The base joins a sander's motor and its swinging belt arm to a sheet-metal cabinet. Datum: centre of its upper face, x to the right, y to the rear.

- Upper face 48 mm above the cabinet top. Motor and arm clamp both stand on it, and their common axis is 75 mm higher, so their seats must lie in one plane.
- Motor: M8 at x = -71 and -11, y = ±80.
- Arm clamp: M8 at x = 76 and 114, y = ±88.
- Table brackets: M8 at x = -115, y = ±102.
- Cabinet: M8 bolts right through at x = ±165, y = ±102.
- Earth screw M4 at x = 30, y = 85.
- Room: a disc guard at x = -184 and, from 11 mm below the upper face downward, the disc's dust hood at the same x; the belt's dust hood dips beside the base from x = 191.
- Loads: 90 N m tipping the clamp front to back, 6 N m motor torque, steady vibration.
- 1,500 a year.

One plane for motor and clamp is the main demand, so they share a single deck that is milled in one set-up. I choose grey cast iron, sand cast and painted: it is stiff, damps vibration and takes threads directly.

The casting is 362 x 240 mm and hollow below. The deck is 11 mm thick, which gives each M8 screw 11 mm of thread, enough for the clamp: 90 N m over a 176 mm bolt spacing is about 510 N per pair. The side walls start at about 6.5 mm at their lower edge and thicken upward with the draft.

Solid corner posts take the four through bolts, so tightening them doesn't bend the deck. Arches 10 mm high between the corners leave only four small feet to mill, and the walls stay clear of a slight bulge in the cabinet top. The machined faces carry 2 mm of casting stock.

The left end is tight: it stays as cast, and a sand casting this long can come out 2 mm over length. A base of 366 mm would leave only about 1.3 mm to the disc's dust hood, so I make it 362 mm. That leaves about 3.3 mm, and still 1.3 mm if all the extra length falls at the left end. On the right there is 10 mm of room.

The model, in CadQuery:

```python
"""Base."""

import cadquery as cq

STOCK = 2
TOP_Z = 595
AXIS_Z = 718
AXIS_H = 75
DECK_Z = AXIS_Z - AXIS_H
# The length leaves 3 mm to the disc's dust hood, as the raw casting can come out 2 mm over
BASE_X, BASE_L, BASE_W, BASE_H, DECK = -50, 362, 240, DECK_Z - TOP_Z, 11
BASE_BOLTS = (330, 204)
MOTOR_BOLTS = [(x, y) for x in (-121, -61) for y in (-80, 80)]
BOND_BASE = (-20, 85)
BRACKET_BOLT_X = -165
CLAMP_X = 45
CLAMP_BOLTS = (176, 38)


def corners(length, width):
    return [(a * length / 2, b * width / 2) for a in (-1, 1) for b in (-1, 1)]


BASE_TAPS = [(x - BASE_X, y) for x, y in MOTOR_BOLTS + [(BRACKET_BOLT_X, s * BASE_BOLTS[1] / 2) for s in (-1, 1)]
             + [(CLAMP_X + x, y) for y, x in corners(*CLAMP_BOLTS)]]
BOND_TAP = (BOND_BASE[0] - BASE_X, BOND_BASE[1])


def base_casting():
    foot, wall, low = 33, 7, -BASE_H - STOCK
    outline = cq.Sketch().rect(BASE_L, BASE_W).vertices().fillet(8)
    hollow = (
        cq.Sketch()
        .rect(BASE_L - 2 * wall, BASE_W - 2 * foot)
        .rect(BASE_L - 2 * foot, BASE_W - 2 * wall)
        .clean()
        .vertices()
        .fillet(8)
    )
    bottom = cq.Workplane("XY", origin=(0, 0, low))
    casting = (
        cq.Workplane("XY", origin=(0, 0, STOCK))
        .placeSketch(outline)
        .extrude(low - STOCK, taper=1.2)
        .cut(bottom.placeSketch(hollow).extrude(-low - DECK, taper=2))
    )
    casting = casting.faces("|Z").faces(">Z[1]").edges().fillet(4)
    for size in ((BASE_L + 20, BASE_W - 2 * foot + 6), (BASE_L - 2 * foot + 6, BASE_W + 20)):
        # arches between the feet
        arch = cq.Workplane("XY", origin=(0, 0, low)).rect(*size).extrude(STOCK + 10, taper=8)
        casting = casting.cut(arch)
    return casting


envelope = cq.Workplane("XY", origin=(0, 0, -BASE_H)).box(
    BASE_L + 2, BASE_W + 2, BASE_H, centered=(True, True, False)
)

result = (
    base_casting()
    .intersect(envelope)
    .copyWorkplane(cq.Workplane("XY"))
    .pushPoints(corners(*BASE_BOLTS))
    .hole(9)
    .pushPoints(BASE_TAPS)
    .hole(8)
    .pushPoints([BOND_TAP])
    .hole(4)
)
```
